Housing for a satellite receiver behind a multirotor's deck, away from the power leads. Origin: centre of the deck's top face, y to the rear, z up; mm.

- Receiver: 22 × 22 × 8, 9 g, put in from below, centred at (0, 114.7), standing on z = 0. It must see the sky, with no metal above it.
- The deck's rear edge is hollow: y = 92 in the middle, 94 at x = ±12 and 98.4 at x = ±21, where it ends.
- Fixing points: threaded frame spacers under the deck at (±17.5, 90), M3 from above. Those screws clamp the frame and must not slacken.
- A cover's rear wall, near y = 96, leaves two openings, x = ±11.4 to ±20.6 and 6.5 high.
- The receiver's lead, 1.6 thick, comes rearward along the deck at x = 12.9.
- A flat floor closes the pod from below, with screws at (±14.6, 114.7).
- 300 a year.

Radio has to pass through the roof, so the pod is plastic: PA12, powder-printed because 300 a year doesn't carry a mould.

The body is 40.4 × 32.7 × 12 mm and starts at y = 99.5, just behind the deck. A pocket 22.6 mm square and 8.4 mm deep takes the receiver from below, under 4.8 mm of nylon. The solid flanks beside it hold two pilot holes for the floor's screws.

Two legs, 8.4 mm wide and 6.1 mm high, run forward through the cover's openings to the frame spacers. Each ends in a round lug with a 4.7 mm hole for a 6 mm brass limiter. The screw presses the nylon down by 0.1 mm and then bears on brass, so the frame joint stays tight if the plastic creeps.

A channel 2.3 mm wide and 2.4 mm deep under the right leg leads the cable into the pocket without pinching it. The grooves and the raised pad on top carry no load.

CAD program (CadQuery, mm):

```python
"""Tail pod."""

import cadquery as cq

PILOT = 0.8  # hole for a thread-forming screw over its thread
POD_POST = (17.5, 90)
LIMITER = (4.5, 3.2)
POD_LIMITER = 6
POD_W, POD_Y, POD_H, POD_PAD = 40.4, (99.5, 132.2), 12, 22.4
POD_RIBS, POD_RIB_PITCH, POD_RIB_X = 6, 4, 17.9
POD_MID = 114.7
POD_RECESS, POD_BEVEL, POD_PAD_H, POD_STEP = (29, 128.5, 1.8), 1.4, 1.2, (23, 102.3, 6)  # width, rear edge, depth
POD_LEG, POD_LEG_H, POD_LEAD_X = (11.8, 20.2), POD_LIMITER + 0.1, 12.9
POD_SCREW_X = 14.6
GPS = (22, 22, 8)


def pair(*points):
    """The points and their twins across the middle plane."""
    return [(side * p[0], *p[1:]) for p in points for side in ((1, -1) if p[0] else (1,))]


def closed(half):
    """An outline from its right half."""
    return [*half, *[(-x, y) for x, y in reversed(half) if x]]


mid, long = sum(POD_Y) / 2, POD_Y[1] - POD_Y[0]
pod = (
    cq.Workplane("XY", origin=(0, mid, 0))
    .rect(POD_W, long)
    .extrude(POD_H)
    .faces(">Z")
    .edges()
    .chamfer(1.5)
)

wide, back, deep = POD_RECESS
recess = (  # the recess runs out at the front
    cq.Workplane("XY", origin=(0, 0, POD_H - deep))
    .polyline(closed([(wide / 2 - POD_BEVEL, POD_Y[0]), (wide / 2 - POD_BEVEL, back - POD_BEVEL)]))
    .close()
    .workplane(offset=deep)
    .polyline(closed([(wide / 2, POD_Y[0]), (wide / 2, back)]))
    .close()
    .loft(combine=False)
)
pad = (
    cq.Workplane("XY", origin=(0, POD_MID, POD_H - deep))
    .rect(POD_PAD, POD_PAD)
    .extrude(deep + POD_PAD_H)
    .edges("|Z")
    .fillet(2)
    .faces(">Z")
    .edges()
    .chamfer(0.8)
)
step = (
    cq.Workplane("XY", origin=(0, POD_Y[0], POD_H))
    .rect(POD_STEP[0], 2 * (POD_STEP[1] - POD_Y[0]))
    .extrude(-POD_STEP[2])
)
ribs = (
    cq.Workplane("XY", origin=(0, POD_MID, POD_H))
    .rarray(2 * POD_RIB_X, POD_RIB_PITCH, 2, POD_RIBS)
    .rect(3.2, 1.4)
    .extrude(-4)
)
pod = pod.cut(recess).union(pad).cut(step).cut(ribs)

legs = (
    cq.Workplane("XY")
    .pushPoints(pair((sum(POD_LEG) / 2, (POD_POST[1] + POD_Y[0] + 1) / 2)))
    .rect(POD_LEG[1] - POD_LEG[0], POD_Y[0] + 1 - POD_POST[1])
    .extrude(POD_LEG_H)
)
posts = cq.Workplane("XY").pushPoints(pair(POD_POST)).circle(3.6).extrude(POD_LEG_H)
bores = cq.Workplane("XY").pushPoints(pair(POD_POST)).circle(LIMITER[0] / 2 + 0.1).extrude(POD_LEG_H)
pod = pod.union(legs.union(posts).cut(bores))

gps = cq.Workplane("XY", origin=(0, POD_MID, 0)).rect(GPS[0] + 0.6, GPS[1] + 0.6).extrude(GPS[2] + 0.4)
lead = (  # the lead's channel under the right leg
    cq.Workplane("XY")
    .polyline(
        [
            (POD_LEAD_X - 1.2, 85),
            (POD_LEAD_X + 1.1, 85),
            (POD_LEAD_X + 1.1, 105),
            (11, 111),
            (10, 104),
            (POD_LEAD_X - 1.2, 101),
        ]
    )
    .close()
    .extrude(2.4)
)
screws = cq.Workplane("XY").pushPoints(pair((POD_SCREW_X, POD_MID))).circle(2.2 * PILOT / 2).extrude(6.5)

result = pod.cut(gps).cut(lead).cut(screws)
```
